- Side wall of the drive wheel's well in a driverless pallet truck. It also holds the track that works the lift linkage.
- Datum: floor z = 0, fork heel y = 0 (nose negative), truck centre x = 0.
- Stands on the base plate, top at z = 50, which ends at y = -295. Carries the drive shelf, underside at z = 288.
- A track roller, 52.5 diameter and 20 wide at x = 137 to 157, travels from y = -153 to -216 with its axis at z = 68. It comes in from the rear and presses up with 6.6 kN on a renewable strip 11.5 thick and 132 long. If the truck is hoisted, the roller drops.
- The steered drive sweeps to x = 132; a lever passes at x = 161.
- A cross brace, rear face at y = -100, is held by M6 screws through the wall at y = -107.5, z = 160, 210 and 260. A castor plate is welded outside at z = 154 to 174. An M12 x 1 steering switch sits at y = -295, z = 220.
- Ground clearance 25. 600 a year.

The plate has to fit between the drive's sweep and the lever, and give the roller all but 1 mm of its width. That makes it 20 mm thick, from x = 136 to 156. Laser-cut S355 suits one flat outline that is welded to base and shelf.

A slot open to the rear lets the roller slide in. Its upper edge is milled as the strip's seat at z = 105.75, with two blind M6 threads near the rear end. Above it stand 182 mm of plate, so 6.6 kN barely loads it. Below, a lip 16 mm deep catches the roller when the truck is hoisted, with 0.8 mm of play. The slot's blind end has 12 mm corner radii and leaves about 4 mm beyond the roller.

Ahead of y = -295 the plate stands on the base; behind it, the edge drops to z = 25 to make room for that lip. The brace's holes are 6.6 mm clearance holes, and the switch has its own thread.

CAD program (build123d, mm):

```python
"""Well plate. Wall of the wheel well; the rocker's roller runs in its slot, under the track strip.
Drawn lying flat: x here is the truck's y, y is the truck's z, and z = 0 is the face at the truck's x = 136."""

import math
from typing import NamedTuple
from build123d import *

def sin(degrees):
    return math.sin(math.radians(degrees))


def cos(degrees):
    return math.cos(math.radians(degrees))


FORK_TOP = 200
CLEARANCE = 25
BASE_T = 25
BASE_TOP = CLEARANCE + BASE_T
BAY_Y = -295
SHELF_Z = 288
WELL_T = 20
WELL_FRONT = -345
WELL_REAR = -100
BRACE_T = 15
BRACE_SCREW_Z = (160, 210, 260)
STEER_Y = -250
STEER_RANGE = 100
STEER_STOP = 110
STOP_R, STOP_D, STOP_Z = 125, 22, 210
STOP_HALF = math.degrees(math.asin(STOP_D / 2 / STOP_R))
ROLLER_D = 80
BOGIE_RISE = 5
ARM_L = 160
PIVOT_DROP = 28
ROCKER_Y = -56
ROCKER_Z = 195
PIVOT_Z, BOGIE_Z = FORK_TOP - PIVOT_DROP, ROLLER_D / 2 + BOGIE_RISE
ARM_ANGLE = math.degrees(math.asin((PIVOT_Z - BOGIE_Z) / ARM_L))
GUIDE_D = 52.5
TRACK_Z = ROCKER_Z - ARM_L * sin(ARM_ANGLE)
TRACK_PLAY = 0.8
TRACK_JAW = -140
STRIP_T = 11.5
STRIP_SCREWS = (10, 30)
STRIP_SEAT = TRACK_Z + GUIDE_D / 2 + STRIP_T
Y = Vector(0, 1, 0)
Z = Vector(0, 0, 1)
PITCH = {3: 0.5, 4: 0.7, 5: 0.8, 6: 1, 8: 1.25, 10: 1.5, 12: 1.75}  # ISO 261 coarse
CLEAR = {3: 3.4, 4: 4.5, 5: 5.5, 6: 6.6, 8: 9, 10: 11, 12: 13.5}  # ISO 273 medium


def facing(at, way):
    return Plane(origin=at, z_dir=way).location


class Drilling(NamedTuple):
    """A machined hole: its mouth, direction, diameter and full depth."""
    at: tuple
    along: Vector
    d: float
    depth: float
    blind: bool = False
    pitch: float = 0
    reamed: bool = False
    sink: float = 0


def tapped(at, along, d, depth, blind=False, pitch=0):
    return Drilling(at, along, d, depth, blind, pitch or PITCH[d])


def through(points, thickness, d, **kind):
    """Holes from the top face of a plate that lies on z = 0."""
    return [Drilling((x, y, thickness), -Z, d, thickness, **kind) for x, y in points]


def tapped_through(points, thickness, d, pitch=0):
    return through(points, thickness, d, pitch=pitch or PITCH[d])


def outline(corners, plane=Plane.XY):
    """A sketch through corners (u, v) or (u, v, fillet radius)."""
    with BuildSketch(plane) as sketch:
        with BuildLine():
            Polyline([c[:2] for c in corners], close=True)
        make_face()
        for c in corners:
            if len(c) > 2 and c[2]:
                fillet(sketch.vertices().sort_by_distance((c[0], c[1], 0))[0], c[2])
    face = sketch.sketch.face()
    return face if face.normal_at().dot(plane.z_dir) > 0 else -face


def turned(corners):
    """The half section (radius, z) of a round piece, for revolve."""
    return outline(corners, Plane.XZ)


def drill(holes):
    """Cuts machined holes into the part being built; a blind thread is drilled three pitches deeper."""
    cutters = []
    for h in holes:
        r, core = h.d / 2, (h.d - h.pitch) / 2
        mouth = [(0, -1), (h.sink / 2, -1), (h.sink / 2, 0), (r, h.sink / 2 - r)] if h.sink else [(0, -0.01), (r, -0.01)]
        floor = h.depth + 3 * h.pitch
        end = [(r, h.depth + 0.01), (0, h.depth + 0.01)] if not h.blind else [(r, h.depth), *([(core, h.depth), (core, floor)] if h.pitch else []), (0, floor)]
        cutters.append(facing(h.at, h.along) * Solid.revolve(turned(mouth + end), 360, Axis.Z))
    add(cutters, mode=Mode.SUBTRACT)


TRACK_END, TRACK_CORNER = ROCKER_Y - ARM_L - GUIDE_D / 2 - 4, 12
LIMIT_AT = (STEER_Y + (STOP_R + 6) * cos((STEER_RANGE + STEER_STOP) / 2 + STOP_HALF), STOP_Z + 10)
BRACE_SCREWS = [(WELL_REAR - BRACE_T / 2, z) for z in BRACE_SCREW_Z]
WELL_HOLES = tapped_through([LIMIT_AT], WELL_T, 12, 1) + through(BRACE_SCREWS, WELL_T, CLEAR[6])
STRIP_TAPS = [tapped((WELL_REAR - run, STRIP_SEAT, WELL_T / 2), Y, 6, 12, True) for run in STRIP_SCREWS]

low = TRACK_Z - GUIDE_D / 2 - TRACK_PLAY
with BuildPart() as plate:
    extrude(outline([(WELL_FRONT, BASE_TOP), (BAY_Y, BASE_TOP), (BAY_Y, CLEARANCE), (TRACK_JAW, CLEARANCE), (TRACK_JAW, low, 4), (TRACK_END, low, TRACK_CORNER),
                     (TRACK_END, STRIP_SEAT, TRACK_CORNER), (WELL_REAR, STRIP_SEAT), (WELL_REAR, SHELF_Z), (WELL_FRONT, SHELF_Z)]), WELL_T)
    drill(WELL_HOLES + STRIP_TAPS)

result = plate.part
```
